The robot's face: one front piece that frames the screen and carries everything behind it. Datum is the middle of the screen's glass, seen from the front.

It drops into a rim in the head, 3 deep. The opening is 131.2 wide, widest 15 up, and runs from 105.6 below to 120.6 above. Its curves have radius 917.6 at the sides, 125.6 at the chin and 74.6 at the forehead, and its corners are rounded to 3.6. M3 screws come from behind at (±56, −59) and (±42, 95), against bosses that may reach 10 back.

The screen's glass is 100 by 165 and 6.5 thick, lit area 86 by 154. Its board lies behind it with 3.2 holes at (±55, ±78). A finger presses it with 5 N. The camera board has holes at ±14 both ways round (0, 100), and a 19 mm lens that reaches 16.5 ahead of it. The sound card, 43 by 11 by 8, goes at (2.5, −89) with a microphone at its end, which must hear the room; its clip screws on at (±8, −99.5).

100 a year, and this is the surface that people look at.

Looks decide how it is made: printed face down in PETG, the front takes its finish from the bed, and all the bosses grow upward without supports.

The plate is 3 mm thick and leaves an even 0.4 mm seam to the rim. Its window is 88 by 157 mm, slightly more than the lit area, and is centred on the glass. A lit area centred there too has 1.5 mm to spare above and below, of which the play of the board's screws can take 0.35 mm. A window 1.5 mm higher would leave it 3 mm above and nothing below, where that play could hide 0.35 mm of it. The foam's designer is asked to set the foam's opening 1.5 mm lower, in line with the window, or a strip of foam shows at the lower edge. Measure where the lit area lies on the display before printing; if its middle is more than 1.1 mm above or below the glass's, the window and the foam's opening must follow it. Ribs 0.3 mm off the glass locate it sideways.

The screen's board rests on eight-millimetre bosses, 10.2 mm behind the face. That leaves 0.7 mm between glass and plate for a foam seal, so the 5 N touch goes through the board into its four screws. These are M2.5: in 3.2 mm holes they leave 0.35 mm all round for the scatter of a print.

The camera stands on posts that end 17 mm behind the face, which puts its lens half a millimetre behind the face, in a 19.6 mm hole. The microphone hears through a slot of 77 by 6.6 mm, shaped as a mouth. A collar behind it seats the sound card.

The model, in build123d:

```python
"""Bezel. The origin is on the front face's middle line, 77 below the middle of the glass and 1.5 above the window's lower edge.
Seen from the front, x points right, y up and z out of the face."""

import math
from build123d import *

WALL = 2.4
SLIP = 0.2  # a side, where a part is pushed into a print
LEAD = 0.4  # lead-in of a bore that is given none; all the bores here are given 0.3
INSERT_D = 4
INSERT_HOLE = 7.5
BOSS_D = 9
SMALL_INSERT_D, SMALL_INSERT_HOLE = 3.5, 5.5  # M2.5 heat-set insert
SMALL_PILOT, SMALL_PILOT_L, SMALL_BOSS = 1.75, 6, 5.5  # for 2.2 tapping screws
LIP_T = 1.8
HEAD_W, HEAD_WIDEST, SIDE_R = 136, 92, 920
CHIN, CHIN_R, HEAD_TOP, FOREHEAD_R, HEAD_CORNER = -31, 128, 200, 77, 6
BEZEL_T = 3
BEZEL_GAP = 0.4
WINDOW_W, WINDOW_H = 88, 157
MOUTH_W, MOUTH_H, MOUTH_Y, MOUTH_DEPTH = 77, 6.6, -12, 6
LENS_Y, LENS_D = 177, 19
BEZEL_SCREWS = [(-56, 18), (56, 18), (-42, 172), (42, 172)]
BEZEL_BOSS = 10
PANEL_W = 100
PANEL_T = 6.5
PANEL_Y = 77
GASKET_FITTED = 0.7
PANEL_BACK = BEZEL_T + GASKET_FITTED + PANEL_T
DISPLAY_SCREWS = [(x, PANEL_Y + y) for x in (-55, 55) for y in (-78, 78)]
CAMERA_BACK = 17
CAMERA_SCREWS = [(x, y) for x in (-14, 14) for y in (-14, 14)]
CARD_X = 2.5
CARD_L = 43
CLIP_SCREWS = [(-8, -22.5), (8, -22.5)]
CUT = Mode.SUBTRACT


def moved_by(points, x, y):
    return [(u + x, v + y) for u, v in points]


def rod(d, a, b, at=((0, 0),), on=Plane.XY, mode=Mode.ADD):
    """Cylinders from a to b along the plane's normal."""
    with Locations(*[on.location * Pos(u, v, (a + b) / 2) for u, v in at]):
        Cylinder(d / 2, abs(b - a), mode=mode)


def block(x, y, z, mode=Mode.ADD):
    """A box between two values on each axis."""
    with Locations((sum(x) / 2, sum(y) / 2, sum(z) / 2)):
        Box(abs(x[1] - x[0]), abs(y[1] - y[0]), abs(z[1] - z[0]), mode=mode)


def bore(d, mouth, end, at=((0, 0),), on=Plane.XY, lead=LEAD):
    """Holes with a lead-in at the mouth."""
    rod(d, mouth, end, at, on, CUT)
    with Locations(*[on.location * Pos(u, v, mouth) * Rot(0 if end > mouth else 180, 0, 0) for u, v in at]):
        Cone(d / 2 + lead, d / 2, lead, align=(Align.CENTER, Align.CENTER, Align.MIN), mode=CUT)


def insert_holes(mouth, inward, at):
    bore(INSERT_D, mouth, mouth + inward * INSERT_HOLE, at, lead=0.3)


def head_outline(side, end, corner):
    """Bowed sides, curved chin and arched forehead, drawn in by side and end."""
    centre, radius = Vector(HEAD_W / 2 - SIDE_R, HEAD_WIDEST), SIDE_R - side
    corners = []
    for other, r, way in ((Vector(0, CHIN + CHIN_R), CHIN_R - end, -1), (Vector(0, HEAD_TOP - FOREHEAD_R), FOREHEAD_R - end, 1)):
        span = other - centre
        along = (radius ** 2 - r ** 2 + span.length ** 2) / (2 * span.length)
        corners.append(centre + span.normalized() * along + Vector(-span.Y, span.X).normalized() * way * math.sqrt(radius ** 2 - along ** 2))
    jaw, temple = [(c.X, c.Y) for c in corners]
    with BuildSketch() as outline:
        with BuildLine():
            ThreePointArc((-jaw[0], jaw[1]), (0, CHIN + end), jaw)
            ThreePointArc(jaw, (HEAD_W / 2 - side, HEAD_WIDEST), temple)
            ThreePointArc(temple, (0, HEAD_TOP - end), (-temple[0], temple[1]))
            ThreePointArc((-temple[0], temple[1]), (side - HEAD_W / 2, HEAD_WIDEST), (-jaw[0], jaw[1]))
        make_face()
        fillet(outline.vertices(), corner)
    return outline.sketch.face()


inset = WALL + BEZEL_GAP
camera = moved_by(CAMERA_SCREWS, 0, LENS_Y)
with BuildPart() as bezel:
    extrude(head_outline(inset, inset, HEAD_CORNER - inset), amount=BEZEL_T, dir=(0, 0, -1))
    with BuildSketch(Plane.XY.offset(-BEZEL_T)):  # the mouth's collar
        with Locations((0, MOUTH_Y)):
            SlotOverall(MOUTH_W + 4, MOUTH_H + 4)
    extrude(amount=BEZEL_T - MOUTH_DEPTH)
    with BuildSketch():
        with Locations((0, PANEL_Y)):  # the window is centred on the glass, to clear the lit area above and below
            Rectangle(WINDOW_W, WINDOW_H)
        with Locations((0, MOUTH_Y)):
            SlotOverall(MOUTH_W, MOUTH_H)
        with Locations((0, LENS_Y)):
            Circle(LENS_D / 2 + 0.3)
    extrude(amount=-MOUTH_DEPTH, mode=CUT)
    front = bezel.faces().sort_by(Axis.Z)[-1]
    mouth, window, lens = front.inner_wires().sort_by(Axis.Y)
    chamfer(lens.edges(), 1.5)
    chamfer(mouth.edges(), 0.6)
    chamfer(front.outer_wire().edges(), 0.3)
    for side in (-1, 1):  # ribs that locate the panel
        block((side * (PANEL_W / 2 + 0.3), side * (PANEL_W / 2 + 0.3 + LIP_T)), (DISPLAY_SCREWS[0][1], DISPLAY_SCREWS[1][1]), (-BEZEL_T, -BEZEL_T - 4))
        block((CARD_X + side * (CARD_L / 2 + SLIP), CARD_X + side * (CARD_L / 2 + SLIP + WALL)), (MOUTH_Y - 8, MOUTH_Y - 4), (-BEZEL_T, -MOUTH_DEPTH - 5))  # stops for the sound card
    rod(BOSS_D, -BEZEL_T, -BEZEL_BOSS, BEZEL_SCREWS)
    rod(BOSS_D - 1, -BEZEL_T, -PANEL_BACK, DISPLAY_SCREWS)
    rod(SMALL_BOSS, -BEZEL_T, -CAMERA_BACK, camera)
    rod(SMALL_BOSS, -BEZEL_T, -MOUTH_DEPTH - 3, CLIP_SCREWS)
    insert_holes(-BEZEL_BOSS, 1, BEZEL_SCREWS)
    bore(SMALL_INSERT_D, -PANEL_BACK, SMALL_INSERT_HOLE - PANEL_BACK, DISPLAY_SCREWS, lead=0.3)  # M2.5 screws leave room in the display's holes for the print's scatter
    rod(SMALL_PILOT, -CAMERA_BACK, SMALL_PILOT_L - CAMERA_BACK, camera, mode=CUT)
    rod(SMALL_PILOT, -MOUTH_DEPTH - 3, -BEZEL_T, CLIP_SCREWS, mode=CUT)

result = bezel.part
```
